A rover's track is a closed chain of 26 of these, each hinged to the next identical one. Datum: midway between the two hinges, on the line through them; up is towards the sprocket.

- Hinge pins: nylon tube, 4.76 mm across and 51.0 mm long, with 7 mm caps at both ends. They run dry.
- Pitch: 27.2 mm, at most 0.1 mm more when pulled taut.
- Each hinge bends 30 degrees round the sprocket.
- Sprocket: two teeth on the middle line push the link, forward or back. They occupy 1.1 to 6.9 mm fore and aft of the middle, are up to 4 mm wide, and reach 1.4 mm below the hinge line. The floor between them is 3.55 mm above it. The rest of the sprocket stays 6.2 mm above.
- A rubber tread is bonded underneath.
- Pull: 62 N with both motors stalled.
- Yearly need: 26,000.

With 26,000 a year, moulding is the only sensible way. Polypropylene is tough and runs dry on the nylon pins.

Six eyes at each end, 4 mm wide, alternate with the neighbour's with 0.25 mm between them. The two ends are the same turned round, so one mould makes the whole track. Six 2 mm ribs run slightly askew to join each eye to its opposite one, over a 1.3 mm floor.

A cross bar takes the push. It tapers from 3.6 to 1.4 mm and ends 3.5 mm above the hinge line, just under the sprocket's floor.

The pin holes are 5.05 mm in the middle and widen by 0.5 degrees to both edges, because two slides core them and meet there. They are 27.0 mm apart; the pin's 0.29 mm of play brings the taut pitch to 27.29.

The widening holes load the middle eyes first. If two of them take all 62 N, their walls see about 2 MPa.

The part in FreeCAD (millimetres):

```python
"""Link."""

import math

import FreeCAD as App
import Part
from FreeCAD import Vector

PITCH = 27.2
TRACK_W = 50.8
RIBS = 6
RIB_PITCH = TRACK_W / RIBS
KNUCKLE_R = 4.4
KNUCKLE_GAP = 0.25
KNUCKLE_W = RIB_PITCH / 2 - KNUCKLE_GAP
LINK_FLOOR = 1.3
FLOOR_HALF = 9.0  # half the floor's length between the knuckles
RIB_T, RIB_BEVEL = 2.0, 0.4
RIB_STRAIGHT = 7.0  # the ribs run askew within this distance of the link's middle
BAR_FOOT, BAR_CREST, BAR_TOP = 3.6, 1.4, 3.5  # the cross bar that the sprocket drives
LINK_DRAFT = 0.75
PIN_HOLE, PIN_HOLE_DRAFT = 5.05, 0.5  # in the middle; it widens toward both edges
HOLE_SPAN = 27.0  # with the pins' play the loop is 709.5 long, which leaves 2.3 of slack


def tan(degrees):
    return math.tan(math.radians(degrees))


KNUCKLE_Y = [(k + 0.25) * RIB_PITCH - TRACK_W / 2 for k in range(RIBS)]  # at the link's -x end; the other end is this turned round


def polyhedron(*sections):
    """A solid with flat sides through sections that have the same number of corners."""
    faces = [Part.Face(Part.makePolygon(s + s[:1])) for s in (sections[0], sections[-1])]
    for low, high in zip(sections, sections[1:]):
        for i in range(len(low)):
            faces.append(Part.Face(Part.makePolygon([low[i - 1], low[i], high[i], high[i - 1], low[i - 1]])))
    return Part.makeSolid(Part.makeShell(faces))


def rectangle(x, y, length, width, z):
    """The corners of a rectangle centred on (x, y)."""
    return [Vector(x + i * length / 2, y + j * width / 2, z) for i, j in ((-1, -1), (1, -1), (1, 1), (-1, 1))]


def drafted_slab(x, y, length, width, height):
    """A slab that stands on the link's underside and narrows upward."""
    inset = height * tan(LINK_DRAFT)
    return polyhedron(
        rectangle(x, y, length, width, -KNUCKLE_R),
        rectangle(x, y, length - 2 * inset, width - 2 * inset, height - KNUCKLE_R),
    )


def link_floor():
    """The link's floor: a strip across the track, with a tongue under each knuckle."""
    strip = drafted_slab(0, 0, 2 * FLOOR_HALF, TRACK_W - KNUCKLE_GAP, LINK_FLOOR)
    tongues = [
        drafted_slab(s * -PITCH / 4, s * y, PITCH / 2, KNUCKLE_W, LINK_FLOOR)
        for s in (1, -1)
        for y in KNUCKLE_Y
    ]
    return strip.multiFuse(tongues).removeSplitter()


def knuckle_lane(reach):
    """The drafted slab that a knuckle is cut from, reaching so far past its pin."""
    return drafted_slab((KNUCKLE_R + 0.1 - reach) / 2, 0, KNUCKLE_R + 0.1 + reach, KNUCKLE_W, 2 * KNUCKLE_R + 1)


def link_knuckle():
    """A knuckle around the y axis, with a square foot toward the link's middle."""
    foot = Vector(0, -KNUCKLE_W, -KNUCKLE_R)
    corner = Vector(KNUCKLE_R + 0.1, -KNUCKLE_W, -KNUCKLE_R)
    side = Vector(KNUCKLE_R, -KNUCKLE_W, 0)
    crown = Vector(-KNUCKLE_R * math.sqrt(0.5), -KNUCKLE_W, KNUCKLE_R * math.sqrt(0.5))
    profile = Part.Wire([
        Part.LineSegment(foot, corner).toShape(),
        Part.LineSegment(corner, side).toShape(),
        Part.Arc(side, crown, foot).toShape(),
    ])
    return Part.Face(profile).extrude(Vector(0, 2 * KNUCKLE_W, 0)).common(knuckle_lane(KNUCKLE_R + 1))


def rib_section(height, bevel=0.0):
    """The rib's outline at a height above the link's underside."""
    skew = KNUCKLE_GAP / 2 + RIB_T / 2 + 0.1
    draft = height * tan(LINK_DRAFT)
    inset = draft + bevel
    end = PITCH / 2 - draft
    half = RIB_T / 2 - inset
    shift = inset * math.tan(math.atan2(skew, RIB_STRAIGHT) / 2)  # keeps the bends mitred
    side = [
        (-end, -skew - half),
        (-RIB_STRAIGHT - shift, -skew - half),
        (RIB_STRAIGHT - shift, skew - half),
        (end, skew - half),
    ]
    return [Vector(x, y, height - KNUCKLE_R) for x, y in side + [(-x, -y) for x, y in side]]


def link_blank():
    """The link without its pin holes."""
    knuckle = link_knuckle()
    rib = polyhedron(
        rib_section(0),
        rib_section(2 * KNUCKLE_R - RIB_BEVEL * math.cos(math.radians(LINK_DRAFT))),
        rib_section(2 * KNUCKLE_R, RIB_BEVEL),
    )
    bar = polyhedron(
        rectangle(0, 0, BAR_FOOT, TRACK_W - 0.6, LINK_FLOOR - KNUCKLE_R),
        rectangle(0, 0, BAR_CREST, TRACK_W - 1.2, BAR_TOP),
    )
    parts = []
    for turn in (0, 180):
        for y in KNUCKLE_Y:
            parts.append(knuckle.translated(Vector(-PITCH / 2, y, 0)).rotated(Vector(0, 0, 0), Vector(0, 0, 1), turn))
    for k in range(RIBS):
        parts.append(rib.translated(Vector(0, (k - (RIBS - 1) / 2) * RIB_PITCH, 0)))
    parts.append(bar)
    return link_floor().multiFuse(parts).removeSplitter()


def pin_cores(length):
    """Both pin holes, each in two halves from the middle outward."""
    return [
        Part.makeCone(
            PIN_HOLE / 2,
            PIN_HOLE / 2 + length * tan(PIN_HOLE_DRAFT),
            length,
            Vector(s * HOLE_SPAN / 2, 0, 0),
            Vector(0, way, 0),
        )
        for s in (-1, 1)
        for way in (-1, 1)
    ]


link = link_blank()
for core in pin_cores(TRACK_W / 2):
    link = link.cut(core)

result = link
Part.show(result)
```
